- Deck of a screw fastening machine; it ties slide, head portal and upper frame together.
- Datum: middle of the front edge, top face; y runs rearward, in mm.
- Below: a frame 650 x 780 outside, with M8 slot nuts at x ±300, y 80, 390, 700.
- Four posts with M8 end threads at x ±310, y 15 and 765, directly over the frame.
- Four 80 mm columns at x ±187, y 335 and 520, with M8 core threads at x ±167, y 315 and 500, and x ±207, y 355 and 540. An 8 mm dowel stands 10 out of each rear column, at x -167, y 540 and x 207, y 500.
- Two slide rails at x ±88, with M4 screws every 60 from y 38 to 578.
- Screw bearings: M5 at x ±23, y 229 and 618.5. Motor: M5 at x ±44, y 683; its 56.4 square body reaches 11.7 below the datum, from y 689 to 745, and clears the frame's rear rail by 0.3. Its plate, 58 wide, hangs as low from y 677 to 689.
- Track vibrators: M6 at x ±158, y 402, and x ±248, y 373 and 431.
- Slide stops: M8 at x -29, y 253.5 and 591.5. End sensors: M3 at x 43, y 246.5, 254.5, 590.5 and 598.5.
- Valve manifold: M5 at x -256 and -180, y 651. Cable duct: M4 at x 291, y 150 and 550.
- Earth screws: M5 at x ±255, y 500, and from below at x 240, y 150.
- Four 10 mm hoses pass at x ±136.5, y 375 and 399. They come up again near the rear, where cables go down.
- Load: 275 N down on the rails, drawn up again through the columns.
- 40 a year, indoors.

The deck is one milled plate, so that rails, bearings and portal share a face and all their holes come from one setting. I use 6061-T6, 12 mm thick, anodised.

Each side carries 137 N from rail to column over 99 mm, or 13.6 N m. Over the portal's 265 mm depth that is only 2 MPa, so the screws and the motor settle the thickness: on a deck under 11.7 mm the motor would foul the frame's rear rail. The posts' M8 heads sit between deck and frame and must sink 8.2 mm from below, which leaves 3.8 mm under them. The frame's own screws sink 7 mm from above. Their button heads are 14 mm wide, and the 14 mm sink of the posts' cap screws would leave them no play. These six sinks are therefore 15 mm wide, which gives the heads 0.5 mm all round, as much as the shanks have in their 9 mm holes. All smaller threads are tapped right through.

Two reamed holes beside the right rail take dowels, against which it is laid straight. Two more locate the rear columns. The motor and its plate hang below the top face, so a notch 70 mm wide opens to the rear edge and leaves about 7 mm on each side of the motor and 6 mm beside the plate. The feed hoses get 11 mm holes, and bundles of hoses and cables get 40 mm ones near the rear.

The model, in FreeCAD:

```python
"""Table."""

import FreeCAD as App
import Part
from FreeCAD import Vector

SIDES = (-1, 1)
Z = Vector(0, 0, 1)
CLEAR = {3: 3.4, 4: 4.5, 5: 5.5, 6: 6.6, 8: 9, 10: 11}
SINK = {3: 6.5, 4: 8, 5: 10, 6: 11, 8: 14, 10: 17}
CAP = {3: (5.5, 2.5), 4: (7, 3), 5: (8.5, 4), 6: (10, 5), 8: (13, 6), 10: (16, 8)}  # head, key
BASE_P = 50
UPPER_P = 30
COLUMN_GRID = 40
DOWEL_PRESS = 0.02  # the reamer for a pressed dowel is so much under size
PORTAL_DOWEL = (COLUMN_GRID / 2, -COLUMN_GRID / 2)
PORTAL_DOWEL_HOLE = 8.03
WIDTH = 650
DEPTH = 780
TABLE_Z = 900
TABLE_T = 12
SIDE_X = WIDTH / 2
POST_X = SIDE_X - BASE_P / 2
UPPER_X = SIDE_X - UPPER_P / 2
UPPER_Y = (UPPER_P / 2, DEPTH - UPPER_P / 2)
TABLE_SCREWS = [(s * POST_X, y) for s in SIDES for y in (80, DEPTH / 2, DEPTH - 80)]
TABLE_SINK = 15  # their button heads are 14 wide, more than a cap screw's
TABLE_EARTH = (240, 150)
TRACK_EARTHS = [(s * 255, 500) for s in SIDES]
COLUMN_X, COLUMN_Y = 187, (335, 520)
COLUMN_CORES = [(s * (COLUMN_X + t * COLUMN_GRID / 2), y + t * COLUMN_GRID / 2) for s in SIDES for y in COLUMN_Y for t in SIDES]
FEED_HOSE_D = 10
SLIDE = 300
RAIL_X = 88
RAIL_Y = 308
RAIL_PITCH = 60
RAIL_W = 15
RAIL_HOLES = [RAIL_PITCH * (k - 4.5) for k in range(10)]
RAIL_PINS = [(RAIL_X + RAIL_W / 2 + 3, RAIL_Y + y) for y in (RAIL_HOLES[1], RAIL_HOLES[-2])]  # the right rail is laid against two dowels
SHOULDER_Y = 615
SCREW_L = 380
BLOCK_SCREW_X = 23
FRONT_BLOCK_Y = SHOULDER_Y - SCREW_L - 6
REAR_BLOCK_T = 16
BEARING_END = SHOULDER_Y + 12
CAP_GAP = 0.5
REAR_BLOCK_END = BEARING_END - CAP_GAP
NUT_Y = 285
BRACKET_T = 25
SLIDE_STOPS = [(-29, NUT_Y - BRACKET_T - CAP[8][0] / 2), (-29, NUT_Y + SLIDE + CAP[8][0] / 2)]
FLAG_Y, END_SENSOR_X = NUT_Y - BRACKET_T / 2, 43
END_SENSOR_Y = (FLAG_Y - 18, FLAG_Y + SLIDE + 18)  # home and far limit, which switch 3 before the stops
MOTOR_Y = 689
MOTOR_PLATE_T = 12
MOTOR_FOOT_X = 44
LANE_Y = 402
LANE_PITCH = 24
LANES = (-LANE_PITCH / 2, LANE_PITCH / 2)
VIBRATOR_X = 218
VIBRATOR_FEET = [(30, -29), (30, 29), (-60, 0)]
GATE_X = 129
SHIFT = 15
DROP_X = 7.5
HOSE_WAYS = [(s * (GATE_X + DROP_X), LANE_Y + y - SHIFT) for s in SIDES for y in LANES]
HOSE_RETURN, CABLE_WAY = (170, 700), (252, 700)  # holes in the table
DUCT_X = 291
DUCT_Y = (70, 630)
DUCT_SCREWS = (-200, 200)
MANIFOLD, MANIFOLD_SCREWS = (-218, 622), [(s * 38, 29) for s in SIDES]


def at(x, y, z, turn=0):
    """A place turned about its upright axis."""
    return App.Placement(Vector(x, y, z), App.Rotation(Z, turn))


def about(centres, points):
    return [(a + x, b + y) for a, b in centres for x, y in points]


def plan_of(place, points):
    """Where points of a place lie, seen from above."""
    return [tuple(place.multVec(Vector(x, y, 0)))[:2] for x, y in points]


def drilled(body, points, d, depth, z=0, into=Vector(0, 0, -1)):
    return body.cut([Part.makeCylinder(d / 2, depth, Vector(x, y, z), into) for x, y in points])


COLUMNS = [at(s * COLUMN_X, y, TABLE_Z, 0 if s > 0 else 90) for s in SIDES for y in COLUMN_Y]
PORTAL_DOWELS = [spot for column in COLUMNS[1::2] for spot in plan_of(column, [PORTAL_DOWEL])]
RAIL_SCREWS = [(s * RAIL_X, RAIL_Y + y) for s in SIDES for y in RAIL_HOLES]
BLOCK_SCREWS = [(s * BLOCK_SCREW_X, y) for s in SIDES for y in (FRONT_BLOCK_Y, REAR_BLOCK_END - REAR_BLOCK_T / 2)]
MOTOR_FEET = [(s * MOTOR_FOOT_X, MOTOR_Y - MOTOR_PLATE_T / 2) for s in SIDES]
VIBRATOR_BOLTS = [(s * (VIBRATOR_X + x), LANE_Y + y) for s in SIDES for x, y in VIBRATOR_FEET]
MANIFOLD_BOLTS = about([MANIFOLD], MANIFOLD_SCREWS)
DUCT_BOLTS = [(DUCT_X, sum(DUCT_Y) / 2 + y) for y in DUCT_SCREWS]
HOME_HOLES = [(0, -8), (0, 0)]
END_SENSORS = [at(END_SENSOR_X, y, TABLE_Z, 180 if s > 0 else 0) for s, y in zip(SIDES, END_SENSOR_Y)]
END_SENSOR_BOLTS = [spot for sensor in END_SENSORS for spot in plan_of(sensor, HOME_HOLES)]
UPPER_FEET = [(s * UPPER_X, y) for s in SIDES for y in UPPER_Y]

table = Part.makeBox(WIDTH, DEPTH, TABLE_T, Vector(-SIDE_X, 0, -TABLE_T))

# room for the motor
room_y = MOTOR_Y - MOTOR_PLATE_T - 7
room = Part.makeBox(70, DEPTH + 10 - room_y, TABLE_T, Vector(-35, room_y, -TABLE_T))
room = room.makeFillet(7, [e for e in room.Edges if e.BoundBox.ZLength > TABLE_T / 2])
table = table.cut(room)

table = drilled(table, TABLE_SCREWS, CLEAR[8], TABLE_T)
table = drilled(table, TABLE_SCREWS, TABLE_SINK, 7)
table = drilled(table, UPPER_FEET, CLEAR[8], TABLE_T, -TABLE_T, Z)
table = drilled(table, UPPER_FEET, SINK[8], 8.2, -TABLE_T, Z)
table = drilled(table, COLUMN_CORES, CLEAR[8], TABLE_T)
for m, points in (
    (3, END_SENSOR_BOLTS),
    (4, RAIL_SCREWS + DUCT_BOLTS),
    (5, BLOCK_SCREWS + MOTOR_FEET + MANIFOLD_BOLTS + TRACK_EARTHS + [TABLE_EARTH]),
    (6, VIBRATOR_BOLTS),
    (8, SLIDE_STOPS),
):
    table = drilled(table, points, m, TABLE_T)  # tapped
table = drilled(table, RAIL_PINS, 6 - DOWEL_PRESS, TABLE_T)
table = drilled(table, PORTAL_DOWELS, PORTAL_DOWEL_HOLE, TABLE_T)
table = drilled(table, HOSE_WAYS, FEED_HOSE_D + 1, TABLE_T)
table = drilled(table, [(s * x, y) for s in SIDES for x, y in (HOSE_RETURN, CABLE_WAY)], 40, TABLE_T)

result = table
Part.show(result)
```
